Housing for a robot's flip wrist. It hangs from a flange, carries the pivot and surrounds the air cylinder that turns it.

Heights are measured down from the flange, depths back from the housing's front. The cylinder is bolted to the flange: 95.5 mm square, 124 long, its axis 55 mm back, with ports on the left at 20 and 104 mm down and its switches between them. The pivot runs from side to side, 315 mm down and 26 back, in two 6002 bearings (32 x 9 mm) whose outer faces are 130 mm apart. An 80 mm wide tool carrier swings 90 degrees on it and comes out through the front. Two stop bolts inside, 232 to 246 mm down, are set with a spanner from the front. Each stands in a block that two M5 screws hold from outside, through the side wall, 255 mm down and 46 and 64 back.

Four M8 screws come down through the flange, 114 mm apart across the housing, 18 and 92 back. Two M5 screws hold a bracket for two air outlets on the right wall, 88 mm down and 61 and 91 back. One more M5 screw goes into the underside of each side wall, 59 back.

The cylinder pushes down on the pivot with 3.0 kN, and the part adds 0.4 kN. The wrist enters hot moulds thousands of times a week. 120 are needed each year.

Flange, cylinder and pivot lie one below another, so a tube does most of the work. It is cut from a 130 x 110 mm extrusion in 6063-T6, 340 mm long, then milled, tapped and anodised. That saves hollowing each one from a solid block.

The hollow is 98 mm square and leaves 1.25 mm round the cylinder. The side walls are 16 mm, thick enough for a 9 mm bearing seat with a shoulder behind it and for the M8 threads that hang the body from the flange. Front and rear walls carry little and are 6 mm.

Each bearing takes 1.7 kN; on 32 x 9 mm that is 6 MPa. Below the seat 9 mm of wall remains.

From 214 mm down the front wall is milled away over the full inside width, for the carrier's swing and the spanner. The rear is cut to a slope at the bottom. Three 18 mm holes in the left wall reach the two ports and the cylinder's switches.

The model, in FreeCAD:

```python
"""Wrist body. Z points up and Y to the rear: the flange's underside lies at z = 580, the housing's front at y = -1021 and its middle at x = 0."""

import math

import FreeCAD as App
import Part
from FreeCAD import Vector

X, Y, Z = Vector(1, 0, 0), Vector(0, 1, 0), Vector(0, 0, 1)
METRIC = {5: (0.8, 5.5, 9.5), 8: (1.25, 9, 14)}  # pitch, clear, sink
LEAD = 0.5  # lead-in chamfer
B6002 = (15, 20.4, 32, 9)
PIVOT_SEAT = B6002[2] - 0.02
CUFF_Z = (580, 625)
WRIST_X, WRIST_Y, WRIST_Z, WRIST_WALLS, WRIST_WINDOW_Z = 65, (-1021, -911), 240, (16, 6), 366
WRIST_TAPER, WRIST_WINDOW_R = (383, -940), 9
PIVOT_Y = -995
PIVOT_Z = 265
RAM_Y = -966
RAM_PORTS_Z = (560, 476)
STOP_LEVEL = 325
OUTLET_Z = 468
OUTLET_Y = -945
SIDES = (-1, 1)


def holes(points, way, d, depth):
    return [Part.makeCylinder(d / 2, depth, p, way) for p in points]


def tapped(points, way, d, reach):
    """A blind thread, with the tap drill running on under it."""
    pitch = METRIC[d][0]
    depth = math.ceil(reach + 2 * pitch)
    return holes(points, way, d, depth) + holes(points, way, d - pitch, depth + 2 * pitch)


def flute(at, along, inward):
    return [at + along * a + inward * b for a, b in ((-4, 0), (-2, 2), (2, 2), (4, 0))]


def wrist_section():
    """The fluted extrusion that the wrist body is cut from: its outline and its hollow."""
    (front, rear), x, z = WRIST_Y, WRIST_X, WRIST_Z
    height = CUFF_Z[0] - z

    points = [Vector(-x, front, z)]
    for u in (-42, 42):
        points += flute(Vector(u, front, z), X, Y)
    points.append(Vector(x, front, z))
    for v in (-972, -951, -930):
        points += flute(Vector(x, v, z), Y, X * -1)
    points += [Vector(x, rear, z), Vector(-x, rear, z)]
    for v in (-930, -951, -972):
        points += flute(Vector(-x, v, z), Y * -1, X)
    rim = Part.Face(Part.makePolygon(points + [points[0]])).extrude(Z * height)
    corners = [e for e in rim.Edges
               if abs(abs(e.CenterOfMass.x) - x) < 0.01
               and min(abs(e.CenterOfMass.y - y) for y in WRIST_Y) < 0.01]
    rim = rim.makeFillet(3, corners)

    side, end = WRIST_WALLS
    hollow = Part.makeBox(2 * (x - side), rear - front - 2 * end, height, Vector(side - x, front + end, z))
    hollow = hollow.makeFillet(2, [e for e in hollow.Edges if e.BoundBox.ZLength > 1])
    return rim, hollow


inner = WRIST_X - WRIST_WALLS[0]
rim, hollow = wrist_section()
body = rim.cut(hollow)

taper = Part.Face(Part.makePolygon([
    Vector(-WRIST_X, WRIST_Y[1], WRIST_TAPER[0]),
    Vector(-WRIST_X, WRIST_TAPER[1], WRIST_Z),
    Vector(-WRIST_X, WRIST_Y[1], WRIST_Z),
    Vector(-WRIST_X, WRIST_Y[1], WRIST_TAPER[0]),
])).extrude(X * (2 * WRIST_X))
body = body.cut(taper)

window = Part.makeBox(2 * inner, WRIST_WALLS[1] + 2, WRIST_WINDOW_Z - WRIST_Z, Vector(-inner, WRIST_Y[0], WRIST_Z))
window = window.makeFillet(WRIST_WINDOW_R, [e for e in window.Edges
                                            if abs(e.CenterOfMass.z - WRIST_WINDOW_Z) < 0.01
                                            and abs(abs(e.CenterOfMass.x) - inner) < 0.01])
body = body.cut(window)

cuts = []
for s in SIDES:
    inward = X * -s
    pivot = Vector(s * WRIST_X, PIVOT_Y, PIVOT_Z)
    cuts += holes([pivot], inward, PIVOT_SEAT, B6002[3])
    cuts += holes([pivot], inward, B6002[2] - 5, WRIST_WALLS[0])
    cuts.append(Part.makeCone(PIVOT_SEAT / 2 + LEAD, PIVOT_SEAT / 2 - LEAD, 2 * LEAD, pivot, inward))

    # stop block screws, their heads sunk into the wall from outside
    pitch, clear, sink = METRIC[5]
    stops = [Vector(s * WRIST_X, RAM_Y + t * 9, STOP_LEVEL) for t in SIDES]
    cuts += holes(stops, inward, clear, WRIST_WALLS[0])
    cuts += holes(stops, inward, sink, WRIST_WALLS[0] - 8)

ports = [Vector(-WRIST_X, RAM_Y, z) for z in (*RAM_PORTS_Z, sum(RAM_PORTS_Z) / 2)]
cuts += holes(ports, X, 18, WRIST_WALLS[0])

wrist_screws = [Vector(s * (WRIST_X - 8), y, CUFF_Z[0]) for s in SIDES for y in (-1003, -929)]
cuts += tapped(wrist_screws, Z * -1, 8, 45 - 28)

heel_screws = [Vector(s * (WRIST_X - WRIST_WALLS[0] / 2), -962, WRIST_Z) for s in SIDES]
cuts += tapped(heel_screws, Z, 5, 8)

outlet_screws = [Vector(WRIST_X, OUTLET_Y + s * 15, OUTLET_Z + 24) for s in SIDES]
cuts += holes(outlet_screws, X * -1, 5, WRIST_WALLS[0])

for tool in cuts:
    body = body.cut(tool)

result = body.removeSplitter()
Part.show(result)
```
